In a pneumatic drive, this piece turns air pressure into torque: a hub with one blade, fixed to a steel shaft. Datum: shaft axis at the chamber's middle; z along the shaft, blade toward −y.

- Shaft: six-tooth spline, 13 mm over the teeth, to z = ±19.3; 3 mm grooves at z = ±10. No backlash is allowed.
- Chamber: bore 32 mm, end walls at z = ±20, corner radius 3. The blade swings ±90 degrees in it without touching.
- A soft seal is moulded on afterwards. It must reach bore and end walls, and close both ends of the hub.
- A fixed seal opposite the blade slides on the hub at 18 mm diameter; its track must be hard and unbroken.
- End stops meet the blade's flanks 3 mm from its centre plane, at radius 11.8: 650 N in a blow.
- 8 bar on either side, 0 to 60 °C; 20,000 a year.

Moulding PA6-GF30 straight onto the finished shaft fills spline and grooves, so there is no play and nothing to fasten.

The blade is 6 mm thick, as the stops require, and ends 2.3 mm short of the walls. From it a tongue 1.4 mm thick goes on to within 1.3 mm and gives the soft seal something to grip. Four dimples in each flank leave a 3 mm web and keep the wall even. Through them the blow bends the blade with 650 N x 1.7 mm/107 mm³, about 10 MPa. A notch in the middle, down to the tongue, leaves room for the seal's gate.

The hub is bare and 18 mm wide to z = ±18.6, then steps down to 15.4 mm for the end seals. Its flanks run straight for 1.2 mm past the axis toward the blade. That puts the mould's parting line beyond the sliding seal's track.

The part in CadQuery (millimetres):

```python
"""Vane core. Moulded on the spline, so that it has no backlash."""

import cadquery as cq

DRAFT = 1
BLEND = 0.8
BORE_D, HUB_D, CHAMBER_L, CORNER_R = 32, 18, 40, 3
BORE_R = BORE_D / 2
HUB_R = HUB_D / 2
WALL_Z = CHAMBER_L / 2
SPLINE_D, SPLINE_Z = 13, 19.3
TOOTH_W, SLOT_W, SLOT_Y, REBATE_X = 3, 3, 4.8, 4.6  # six teeth, between a slot and two rebates on each side
LOCK_D, LOCK_W, LOCK_Z = 11.2, 3, 10  # two grooves in the teeth lock the moulded vane lengthwise
CORE_HUB_Z, CORE_END_D = 18.6, 15.4
HUB_FLAT = 1.2  # the hub's flanks run straight so far past its axis, which puts the mould's parting beyond the fixed seal's track
BLADE_T, BLADE_GAP, TONGUE_T, TONGUE_GAP = 6, 2.3, 1.4, 1.3
DIMPLES, DIMPLE_W, DIMPLE_L, DIMPLE_R, DIMPLE_PITCH, BLADE_WEB = 5, 2.4, 5, 11.3, 6.6, 3
GATE_PAD_L, GATE_PAD_R = 4, 10.6  # a notch in the blade's middle takes the seal's gate


def blade_outline(inner, outer, half_length, corner):
    """A section along the chamber, from y = inner down to outer, with its outer corners rounded."""
    return (
        cq.Sketch()
        .push([((inner + outer) / 2, 0)])
        .rect(inner - outer, 2 * half_length)
        .reset()
        .vertices("<X")
        .fillet(corner)
    )


def make_spline():
    """The shaft's splined length, with its lock grooves."""
    middle = [(SPLINE_D / 2, SPLINE_Z), (SPLINE_D / 2, LOCK_Z + LOCK_W / 2),
              (LOCK_D / 2, LOCK_Z + LOCK_W / 2), (LOCK_D / 2, LOCK_Z - LOCK_W / 2), (SPLINE_D / 2, LOCK_Z - LOCK_W / 2)]
    spline = (
        cq.Workplane("XZ")
        .polyline([(0, SPLINE_Z), *middle, *[(x, -z) for x, z in reversed(middle)], (0, -SPLINE_Z)])
        .close()
        .revolve(360, (0, 0, 0), (0, 1, 0))
    )
    slots = (
        cq.Workplane("XY")
        .rarray(1, 2 * SLOT_Y + SPLINE_D, 1, 2)
        .rect(SLOT_W, SPLINE_D)
        .extrude(SPLINE_Z, both=True)
    )
    rebates = (
        cq.Workplane("XY")
        .rarray(2 * REBATE_X + SPLINE_D, TOOTH_W + SPLINE_D, 2, 2)
        .rect(SPLINE_D, SPLINE_D)
        .extrude(SPLINE_Z, both=True)
    )
    return spline.cut(slots).cut(rebates)


def vane_body():
    """Hub, blade and the tongue that carries the soft seal. The bare hub is the hard track of the fixed seal."""
    hub_end = cq.Workplane("XY").cylinder(2 * SPLINE_Z, CORE_END_D / 2).rotate((0, 0, 0), (0, 0, 1), -90)
    body = (
        cq.Workplane("XY")
        .cylinder(2 * CORE_HUB_Z, HUB_R)
        .rotate((0, 0, 0), (0, 0, 1), -90)
        .union(cq.Workplane("XY", origin=(0, -HUB_FLAT / 2, 0)).box(HUB_D, HUB_FLAT, 2 * CORE_HUB_Z))
        .union(hub_end)
    )
    for thickness, gap in ((BLADE_T, BLADE_GAP), (TONGUE_T, TONGUE_GAP)):
        outline = blade_outline(-SPLINE_D / 2, gap - BORE_R, WALL_Z - gap, CORNER_R - gap)
        body = body.union(cq.Workplane("YZ").placeSketch(outline).extrude(thickness / 2, both=True, taper=DRAFT))

    # Dimples in both flanks keep the blade's wall even; the notch for the seal's gate stands for the middle one.
    dimple = cq.Sketch().rect(DIMPLE_W, DIMPLE_L).vertices().fillet(BLEND)
    notch = cq.Sketch().rect(BORE_R - GATE_PAD_R, GATE_PAD_L).vertices().fillet(BLEND)
    places = [(DIMPLE_R, k * DIMPLE_PITCH) for k in range(-(DIMPLES // 2), DIMPLES // 2 + 1) if k]
    for side in (1, -1):
        flank = cq.Plane(origin=(side * BLADE_T / 2, 0, 0), xDir=(0, -1, 0), normal=(-side, 0, 0))
        body = body.cut(
            cq.Workplane(flank)
            .pushPoints(places)
            .placeSketch(dimple)
            .extrude((BLADE_T - BLADE_WEB) / 2, taper=3 * DRAFT)
        )
        body = body.cut(
            cq.Workplane(flank)
            .pushPoints([((GATE_PAD_R + BORE_R) / 2, 0)])
            .placeSketch(notch)
            .extrude((BLADE_T - TONGUE_T) / 2, taper=3 * DRAFT)
        )
    return body


result = vane_body().cut(make_spline())
```
